Part: fixed limb between a toy quadcopter's body and the hinge of a folding rotor arm. Datum: hinge axis, x forward, y outward, z from the floor, in mm.

- Body side at y −27.1. A post stands at (−18.1, −31.4), 5.1 thick at its top, z 42.1, with 0.6° taper. The roof clamps down at z 43. Where this part serves the rear corner, the roof's rim stands there, 0.9 thick, with its inner face at y −28.
- The frame's notch is 18.3 wide at z 32.65, centred on x −18.1.
- The arm's root is 11 wide, z 31.15 to 38.65, with a 4.2 bore. It swings anticlockwise from 45° to 180°; this part stops it at 45°.
- A bottom plate, top face z 31 at the hinge, has hexagonal holes: 1.32 across flats at (−26, −23.6) and (−5.9, −23.6), through its floor from z 29 to 29.95, and 2.42 at (−13.7, −8), in a post on the plate, from z 35.8 to the post's top at 38.65.
- Two 0.7 mm leads pass through with a slack loop.
- Rotor lift 0.46 N, 34.5 from the hinge. It should survive a 1 m fall of the 126 g aircraft, which brings 1.2 J.
- 200,000 a year.

In flight the root sees only 0.46 N × 70 mm = 32 N·mm, measured from rotor to body post. Stiffness and the fall decide the shape. I use ABS at 0.9 mm, injection moulded, for its stiffness and steady fits.

The limb is a hollow box, open below for the core and widening from 16 mm at the hinge toward the body. A sleeve presses on the body's post and carries the bending. Two ribs brace it to the pegs at the flanks. Those 1.4 mm pegs and a 2.5 mm dowel press into the plate, which closes the section.

The arm swings through a side slot, open below until the plate closes it, with 0.15 mm clear above. The slot's outer end is the open stop, with a buttress behind it. The hinge post is 4 mm at its root and cored for a screw.

Most inside corners have a 0.45 mm radius to spread stress. Even so, a 1 m fall brings an estimated 100 MPa against the 42 MPa that this ABS bears. The fall target is missed; thicker walls would cost mass. Stress goes with the root of the energy, so the limb as drawn bears only (42/100)² × 1.2 J = 0.2 J, a fall of 0.18 m. Polycarbonate, at about 60 MPa and much the same stiffness, would bear only (60/100)² × 1.2 J = 0.43 J.

Soft buffers on feet and guards would have to take the other 1.0 J, and they don't fit. The limb's root, 49 mm inward of the rotor, has a section modulus of about 105 mm³, so it bears at most 42 × 105 / 49 = 90 N there. A buffer that stiffens evenly up to 90 N needs 2 × 1.0 J / 90 N = 22 mm of travel, which takes 37 mm of a foam that squeezes by 60%. The aircraft's whole leg is 26 mm long, and in a fall on its back the propeller hubs, which stand above the guards, can land first.

I find no cure within this brief. The lead engineer must choose before the mould is cut: bumpers of that depth on every side of the aircraft, or a lower fall than 1 m, with limbs sold as spares. Until then the target stays missed.

CAD program (build123d, mm):

```python
"""Shoulder A."""

import functools
import math
from build123d import *

WALL, FRAME_WALL = 0.9, 0.95  # PP copolymer: the body, which must be light and survive falls
SHOULDER_WALL, LIMB_WALL = 0.9, 0.95  # ABS: shoulders, plates and arms, which must be stiff and keep their fits
STOUT = 1.0  # thickness of the two tabs inside the roof's rim
DRAFT = 1.0
FINE_DRAFT = 0.6  # ribs and long bores
CORNER_R = 0.45  # inside corners of shoulders and arms: half the wall
LIGHT_PRESS = 0.03
SIDES = (1, -1)
PILOT_D = 1.3
CLEAR_D = 2.0
ROTOR_X, ROTOR_Y, ARM_ANGLE = 75.5, 73, 45
ARM_LENGTH = 34.5
PIVOT_X = ROTOR_X - ARM_LENGTH * math.cos(math.radians(ARM_ANGLE))
PIVOT_Y = ROTOR_Y - ARM_LENGTH * math.sin(math.radians(ARM_ANGLE))
DECK_Z = 31.7
SEAM_Z = 43
DECK_TOP = DECK_Z + FRAME_WALL
HALF = 21.5
POST_X, POST_Y, POST_D = 33, 17.2, 5.1
SHOULDER_Z, SHOULDER_R, SHOULDER_CHAMFER = 29, 8, 2.3
SHOULDER_HEADING, SHOULDER_FLARE, SHOULDER_REACH = 238, 6.3, 55
ROOT_Y = HALF + 0.1 - PIVOT_Y
SLOT_Z, SLOT_LENGTH = (31, 38.8), 27
RECESS_INSET, RECESS_DEPTH, RECESS_END = 4.3, 1.1, -19.5
TONGUE_HALF, TONGUE_DEPTH, TONGUE_LIP = 9, 2.7, 3.4
PIN_D, THRUST_D = 4, 6
PLATE_PEGS, PEG_D = [(-26, -23.6, 180), (-5.9, -23.6, 0)], 1.4  # x, y, heading of the rib to the wall
BRACE_Z = (36, 33)  # undersides of the ribs from the sleeve to the two pegs; the motor's leads pass under the first
DOWEL_AT, DOWEL_D, DOWEL_Z = (-13.7, -8), 2.5, 35.8
ARM_HALF = 5.5
ARM_Z = (31.15, 38.65)
CUT, KEEP = Mode.SUBTRACT, Mode.INTERSECT


def slope(angle):
    return math.tan(math.radians(angle))


def polar(radius, angle):
    return radius * math.cos(math.radians(angle)), radius * math.sin(math.radians(angle))


def outline(corners):
    """A sketch through corners (x, y, radius), anticlockwise, to be drawn at any inset and height."""
    def wire(inset=0.0, z=0.0):
        points, runs = [Vector(c[0], c[1], z) for c in corners], []
        for k, point in enumerate(points):
            a, b = (point - points[k - 1]).normalized(), (points[(k + 1) % len(points)] - point).normalized()
            turn = math.atan2(a.cross(b).Z, a.dot(b))
            inward = Vector(-a.Y - b.Y, a.X + b.X).normalized()
            point += inward * (inset / math.cos(turn / 2))
            if len(corners[k]) < 3:
                runs.append([point])
                continue
            radius = max(corners[k][2] - inset * math.copysign(1, turn), 0.2)
            reach = radius * math.tan(abs(turn) / 2)
            runs.append([point - a * reach, point + inward * math.copysign(radius / math.cos(turn / 2) - radius, turn), point + b * reach])
        edges = []
        for run, following in zip(runs, runs[1:] + runs[:1]):
            edges += [Edge.make_three_point_arc(*run)] if len(run) > 1 else []
            edges.append(Edge.make_line(run[-1], following[0]))
        return Wire(edges)
    return wire


def oblong(x0, x1, y0, y1, radius=None):
    (x0, x1), (y0, y1) = sorted((x0, x1)), sorted((y0, y1))
    return outline([(x, y, radius) if radius else (x, y) for x, y in ((x0, y0), (x1, y0), (x1, y1), (x0, y1))])


def lobe(first, second):
    """A sketch round two circles (x, y, radius)."""
    def wire(inset=0.0, z=0.0):
        heading = math.degrees(math.atan2(second[1] - first[1], second[0] - first[0]))
        spread = math.degrees(math.acos((first[2] - second[2]) / math.dist(first[:2], second[:2])))
        on = lambda c, angle: Vector(c[0], c[1], z) + Vector(*polar(c[2] - inset, heading + angle))
        return Wire([Edge.make_three_point_arc(on(first, spread), on(first, 180), on(first, -spread)), Edge.make_line(on(first, -spread), on(second, -spread)),
                     Edge.make_three_point_arc(on(second, -spread), on(second, 0), on(second, spread)), Edge.make_line(on(second, spread), on(first, spread))])
    return wire


def tiers(*wires, mode=Mode.ADD):
    """A straight-sided loft through outlines."""
    add(Solid.make_loft(wires, ruled=True), mode=mode)


def pad(sketch, z0, z1, inset=0.0, draft=DRAFT, mode=Mode.ADD, edge=0.0):
    """A drafted extrusion that is widest at z0, with its far edge chamfered."""
    lean, way = abs(z1 - z0) * slope(draft), math.copysign(1, z1 - z0)
    ends = [sketch(inset + lean, z1 - way * edge), sketch(inset + lean + edge, z1)] if edge else [sketch(inset + lean, z1)]
    tiers(sketch(inset, z0), *ends, mode=mode)


def block(x0, x1, y0, y1, z0, z1, draft=0.0, mode=Mode.ADD):
    pad(oblong(x0, x1, y0, y1), z0, z1, draft=draft, mode=mode)


def turned(profile, mode=Mode.ADD, arc=360, start=0):
    """A profile (radius, z) revolved about z."""
    add(Solid.revolve(Face(Wire.make_polygon([(*polar(r, start), z) for r, z in profile])), arc, Axis.Z), mode=mode)


def boss(d, z0, z1, draft=DRAFT, mode=Mode.ADD):
    """A round boss that is d across at z0 and narrows toward z1."""
    turned([(0, z0), (d / 2, z0), (d / 2 - abs(z1 - z0) * slope(draft), z1), (0, z1)], mode)


def bore(d, z0, z1, draft=0.0, lead=0.0):
    """A hole from its mouth at z0, with a lead-in."""
    mouth = [(d / 2 + lead, z0), (d / 2, z0 + math.copysign(lead, z1 - z0))] if lead else [(d / 2, z0)]
    turned([(0, z0), *mouth, (d / 2 - abs(z1 - z0) * slope(draft), z1), (0, z1)], CUT)


def inside_corners(part, where, longer=4):
    """The sharp inside corners of a part whose middles lie where the test says."""
    normals = {edge: [] for edge in part.edges() if edge.length > longer and where(edge @ 0.5)}
    for face in part.faces():
        for edge in face.edges():
            if edge in normals:
                normals[edge].append(face.normal_at(edge @ 0.5))
    return [edge for edge, n in normals.items() if n[0].get_angle(n[-1]) > 50 and part.is_inside(edge @ 0.5 + (n[0] - n[-1]) * 0.02)]


def corners_at(part, *levels):
    return inside_corners(part, lambda p: any(abs(p.Z - z) < 0.02 for z in levels))


def turns(angles, x=0.0, y=0.0):
    return Locations(*[Location((x, y, 0), angle) for angle in angles])


SHOULDER = lobe((0, 0, SHOULDER_R), (*polar(SHOULDER_REACH, SHOULDER_HEADING), SHOULDER_R + SHOULDER_REACH * math.sin(math.radians(SHOULDER_FLARE))))
TONGUE_X = POST_X - PIVOT_X


def slot(z0, z1, inset=0.0, mode=CUT):
    """The opening that the arm swings through; one end of it is the stop for the open arm."""
    with turns([ARM_ANGLE]):
        pad(outline([(0, -ARM_HALF), (14, -ARM_HALF), (14, 14), (-SLOT_LENGTH + 2, 14), (-SLOT_LENGTH, 0), (0, 0)]), z0, z1, inset - (ARM_Z[0] - z0) * slope(DRAFT), mode=mode)


def tongue(inset, z0, mode=Mode.ADD):
    block(TONGUE_X - TONGUE_HALF + inset, TONGUE_X + TONGUE_HALF - inset, ROOT_Y - TONGUE_DEPTH - 3 * inset, ROOT_Y + 0.6 + 2 * inset, z0, SEAM_Z - inset, FINE_DRAFT, mode)


def shoulder_skin(inset):
    with BuildPart() as skin:
        pad(SHOULDER, SHOULDER_Z - inset, SEAM_Z - inset, inset, edge=SHOULDER_CHAMFER - 0.6 * inset)
        block(-80, 20, ROOT_Y + 1.15 * inset, 20, SHOULDER_Z - 1, SEAM_Z + 1, FINE_DRAFT, KEEP)
        with BuildPart(mode=CUT):
            pad(SHOULDER, SEAM_Z + 1, SEAM_Z - RECESS_DEPTH - inset, RECESS_INSET - 0.5 - 1.05 * inset, 15)
            block(-80, 20, RECESS_END - inset, 20, SEAM_Z + 2, SHOULDER_Z, 15, KEEP)
    return skin.part


@functools.cache
def make_shoulder_a():
    ceiling, foot, lip = SEAM_Z - RECESS_DEPTH - SHOULDER_WALL, DECK_TOP + 0.05, ROOT_Y - WALL - 0.25
    post = (TONGUE_X, POST_Y - PIVOT_Y)
    sleeve_d, roof = POST_D + 2 * SHOULDER_WALL + 0.45, SEAM_Z - SHOULDER_WALL
    with BuildPart() as braces:
        for (x, y, _), under in zip(PLATE_PEGS, BRACE_Z):
            with turns([math.degrees(math.atan2(y - post[1], x - post[0]))], *post):
                block(0, math.dist((x, y), post), -0.55, 0.55, SEAM_Z - 0.4, under, FINE_DRAFT)
    with BuildPart() as coves:  # braces and sleeve run into the roof with a radius
        block(-40, 10, -40, 0, roof, roof + 0.3)
        add(braces.part)
        with Locations(post):
            boss(sleeve_d, SEAM_Z, foot, FINE_DRAFT)
        fillet(inside_corners(coves.part, lambda p: abs(p.Z - roof) < 0.02, 0), CORNER_R)
        block(-40, 10, ROOT_Y - TONGUE_DEPTH + 0.2, RECESS_END - 2, roof - 1, roof + 0.2, mode=KEEP)
        with BuildPart(mode=KEEP):
            add(shoulder_skin(SHOULDER_WALL / 2))
            tongue(SHOULDER_WALL / 2, foot)
        with Locations(post):
            boss(sleeve_d - 1, foot, SEAM_Z, 0, CUT)
    with BuildPart() as ribs:
        for x, y, heading in PLATE_PEGS:
            with turns([heading], x, y):
                block(-PEG_D / 2 - 0.15, 4, -PEG_D / 2 - 0.15, PEG_D / 2 + 0.15, SEAM_Z, SHOULDER_Z + LIMB_WALL + 0.3, FINE_DRAFT)
        with Locations(DOWEL_AT):  # pressed into the plate's post
            turned([(0, DOWEL_Z), (DOWEL_D / 2 - 0.3, DOWEL_Z), (DOWEL_D / 2, DOWEL_Z + 0.3), (DOWEL_D / 2, ARM_Z[1]), (DOWEL_D / 2 + 0.3, SEAM_Z), (0, SEAM_Z)])
        add(shoulder_skin(SHOULDER_WALL / 2), mode=KEEP)
        add(braces.part)
    with BuildPart() as room:
        add(shoulder_skin(SHOULDER_WALL))
        fillet(room.faces().sort_by(Axis.Z)[-1].inner_wires()[0].edges(), CORNER_R)
    with BuildPart() as shoulder:
        add(shoulder_skin(0))
        fillet(corners_at(shoulder.part, SEAM_Z - RECESS_DEPTH), CORNER_R)
        tongue(0, foot)
        add(room.part, mode=CUT)
        tongue(SHOULDER_WALL, SHOULDER_Z - 1, CUT)
        # a buttress behind the stop of the open arm
        turned([(ARM_HALF + 0.5, SLOT_Z[0] - 0.8), (SHOULDER_R - 0.4, SLOT_Z[0] - 0.8), (SHOULDER_R - 0.6, SEAM_Z - SHOULDER_CHAMFER), (ARM_HALF + 0.3, SEAM_Z - 0.6)], arc=50, start=-42)
        slot(SHOULDER_Z - 1, SLOT_Z[1])
        add(ribs.part)
        for s in SIDES:  # two tabs stand inside the roof's rim
            block(TONGUE_X + s * (TONGUE_HALF - 4.5), TONGUE_X + s * (TONGUE_HALF - 0.5), lip - STOUT, lip, SEAM_Z - 0.3, SEAM_Z + TONGUE_LIP, FINE_DRAFT)
        with Locations(post):  # a sleeve, pressed on the lower shell's post and braced to both flanks, carries the limb's bending
            boss(sleeve_d, SEAM_Z, foot, FINE_DRAFT)
            bore(POST_D + 2 * (SEAM_Z - SHOULDER_WALL - foot) * slope(FINE_DRAFT) - LIGHT_PRESS, foot, SEAM_Z - SHOULDER_WALL, FINE_DRAFT, 0.2)
            bore(CLEAR_D, SEAM_Z, SEAM_Z - 2)
        with Locations(*[peg[:2] for peg in PLATE_PEGS]):  # two pegs, pressed into the plate, close the section at its root
            turned([(0, SHOULDER_Z), (PEG_D / 2 - 0.15, SHOULDER_Z), (PEG_D / 2, SHOULDER_Z + 0.15), (PEG_D / 2, SHOULDER_Z + 1.5), (0, SHOULDER_Z + 1.5)])
        boss(THRUST_D, ceiling + 0.3, SLOT_Z[1])
        turned([(0, SLOT_Z[0]), (PIN_D / 2 - 0.4, SLOT_Z[0]), (PIN_D / 2 - 0.1, SLOT_Z[0] + 0.3), (PIN_D / 2, SLOT_Z[1]), (0, SLOT_Z[1])])
        bore(PILOT_D + 0.05, SLOT_Z[0], ceiling - 1, FINE_DRAFT, 0.25)
        fillet(corners_at(shoulder.part, ceiling), CORNER_R)
        fillet(inside_corners(shoulder.part, lambda p: p.Y < RECESS_END and foot < p.Z < SLOT_Z[1] + 1), CORNER_R)  # the upright corners at the root
        fillet(inside_corners(shoulder.part, lambda p: p.X > ARM_HALF - 0.5 and p.Y < -PIN_D), CORNER_R)  # the buttress
        fillet(inside_corners(shoulder.part, lambda p: p.Z > roof + 0.5 and p.Y < lip - STOUT / 2, 3), 0.3)  # the backs of the tabs
        fillet(corners_at(shoulder.part, SLOT_Z[1]), 0.25)  # the pivot post's root lies in the lead-in of the arm's bore
        add(coves.part)
    return shoulder.part


result = make_shoulder_a()
```
